A lifting deck on a mobile robot must go straight up and down while the robot brakes. Two columns under the deck, one of which is this part, slide in fixed bushes.

Measured downward from the column's seat in the deck:
- The seat is a recess 48 mm in diameter and 2 mm deep. Three M5 screws on a 35 mm circle come through it from above and reach 7 mm beyond.
- The dry bush has a 25 mm bore and is 40 mm long. It lies from 10 to 50 with the deck lowered, and from 70 to 110 with the deck raised.
- The bush's housing also begins at 10; below the bush its bore is 26 mm.
- Nothing may reach below 113, the floor plate's underside.
- Side force 0.85 kN, greatest lever with the deck raised.
- Many thousand strokes without lubrication.
- 400 columns a year.

To fill the bush with the deck raised, the column must be 110 mm long; it then stays 3 mm above the floor plate's underside when lowered.

A dry bush lasts only on a hard, smooth shaft, so the column is turned from 42CrMo4 bar, hardened and ground to 24.92 mm, which gives 0.08 mm of play. The end tapers by 1 mm over 2 mm to find the bush when the deck is lowered in.

The head is turned in one piece with the shank, so the column stands square to its seat. At 47.96 mm it fits the recess, which locates it; the screws only clamp. Their three threaded holes lie outside the shank. A thickness of 8 mm takes the 7 mm of screw and leaves 2 mm above the bush housing.

With the deck raised, the bush's middle lies 82 mm below the head: 0.85 kN × 82 mm on 1,520 mm³ is 46 MPa at the shank's root.

The model, in OpenSCAD:

```openscad
// Guide column.

$fn = 96;

PLAY = 0.04;
LEAD_IN = 0.5;
CROSS_D = 25;
SADDLE_T = 8;
COLUMN_L = 110;
COLUMN_HEAD = 48;
COLUMN_PCD = 35;
eps = 0.01;

module ring(pcd, count, start = 0) {
    for (k = [0 : count - 1])
        rotate([0, 0, start + 360 * k / count])
            translate([pcd / 2, 0, 0])
                children();
}

// Half the section of a round piece, as radius and height.
module turned(points) {
    rotate_extrude()
        polygon(points);
}

r = (CROSS_D - 2 * PLAY) / 2;
head = (COLUMN_HEAD - PLAY) / 2;

module column() {
    difference() {
        turned([
            [0, 0],
            [0, -COLUMN_L],
            [r - 1, -COLUMN_L],
            [r, 2 - COLUMN_L],
            [r, -SADDLE_T],
            [head, -SADDLE_T],
            [head, -LEAD_IN],
            [head - LEAD_IN, 0]
        ]);
        ring(COLUMN_PCD, 3, 90)
            translate([0, 0, -SADDLE_T - eps])
                cylinder(r = 2.5, h = SADDLE_T + 2 * eps);
    }
}

column();
```
